Job: the sheet that, stacked 132 high to 66 mm, forms the iron of a servo motor's stator. That is 660,000 sheets a year.

All sizes are from the shaft axis. The rotor is 72.6 across, with ten poles, and turns at up to 3,000 rpm. The aluminium housing is bored to 122 and reaches 99 °C; the stack must still be tight in it then, and pass on 34.5 Nm. Two 4 mm pins, in line along the housing, stand 1 mm into that bore.

The winding is twelve coils, one to a tooth, each of 51 turns of 1.06 mm wire laid by a needle from the bore. The slots are lined with 0.25 mm sheet. A moulded insulator on each tooth end has a 2.3 mm peg at radius 57.5. The stack will be joined by weld seams along its back.

At 250 Hz (3,000 rpm, five pole pairs) solid iron would overheat, so I stamp 0.5 mm M400-50A in a progressive die.

The bore is 74, which leaves 0.7 mm of air. The outside is 122.16: at 99 °C aluminium outgrows steel by 0.11 mm, and about 0.05 of interference remains.

Teeth are 9 wide. The ring behind the slots carries about half a tooth's flux each way, so it needs 4.5 mm; it has about 5 at its thinnest, behind the pin notch. That notch is 4.2 x 1.2 and lies behind a slot.

A slot holds two coil sides, 102 wires or 90 mm² of copper, in some 250 mm². That 36 % fill leaves room for the needle, which enters through a 3.4 mm mouth.

Each tooth root has a 2.5 hole for the peg. Between that hole and the slot's corner, half the tooth's flux has only 3.9 mm instead of 4.5. The iron there works about a sixth harder than in the tooth, but only over a couple of millimetres, which costs little. Six small notches in the back take the weld seams below the surface. Slot corners are rounded 0.4 for the punch.

The part in build123d (millimetres):

```python
"""Stator lamination."""

import math
from build123d import *

STATOR_D = 122
TEETH = 12
SHEET = 0.5
STATOR_BORE, SHRINK_FIT = 74, 0.16
FIRST_TOOTH = 105  # degrees; where the tooth on +X stands in the housing, whose pins are at 270
TOOTH_W, SLOT_MOUTH = 9, 3.4
TIP_EDGE, TIP_ROOT, SLOT_FLOOR = 37.3, 38.9, 55.5  # along the middle of a tooth
PEG_AT, PEG_HOLE = 57.5, 2.5
WELD_NOTCHES, WELD_NOTCH_R, PUNCH_R = 6, 1, 0.4
PIN_NOTCH = (4.2, 1.2)


def polar(radius, angle):
    return radius * math.cos(math.radians(angle)), radius * math.sin(math.radians(angle))


def turned_by(point, angle):
    return polar(math.hypot(*point), math.degrees(math.atan2(point[1], point[0])) + angle)


def lean(height, angle):
    return height * math.tan(math.radians(angle))


def slot_wall():
    """One side of a slot, with the tooth along +X: edge of the tip, root of the tip, corner of the floor."""
    half = 180 / TEETH
    edge = lean(TIP_EDGE, half) - SLOT_MOUTH / 2 / math.cos(math.radians(half))
    return [(TIP_EDGE, edge), (TIP_ROOT, TOOTH_W / 2), (SLOT_FLOOR, TOOTH_W / 2)]


def across_slot(wall):
    """Both sides of a slot that lies along +X, from one side of it."""
    side = [turned_by(p, -180 / TEETH) for p in wall]
    return side + [(x, -y) for x, y in side[::-1]]


def slot_outline():
    """A slot along +X, open into the bore."""
    mouth = STATOR_BORE / 2 - 2
    return [(mouth, -SLOT_MOUTH / 2), *across_slot(slot_wall()), (mouth, SLOT_MOUTH / 2)]


with BuildSketch() as slot:
    Polygon(*slot_outline(), align=None)
    fillet(slot.vertices(), PUNCH_R)
with BuildPart() as lamination:
    with BuildSketch():
        Circle((STATOR_D + SHRINK_FIT) / 2)
        Circle(STATOR_BORE / 2, mode=Mode.SUBTRACT)
        with PolarLocations(0, TEETH, 180 / TEETH):
            add(slot.sketch, mode=Mode.SUBTRACT)
        with PolarLocations(PEG_AT, TEETH):
            Circle(PEG_HOLE / 2, mode=Mode.SUBTRACT)
        with PolarLocations(STATOR_D / 2, WELD_NOTCHES):
            Circle(WELD_NOTCH_R, mode=Mode.SUBTRACT)
        with PolarLocations(STATOR_D / 2, 1, 270 - FIRST_TOOTH):
            RectangleRounded(2 * PIN_NOTCH[1], PIN_NOTCH[0], PUNCH_R, mode=Mode.SUBTRACT)
    extrude(amount=SHEET)

result = lamination.part
```
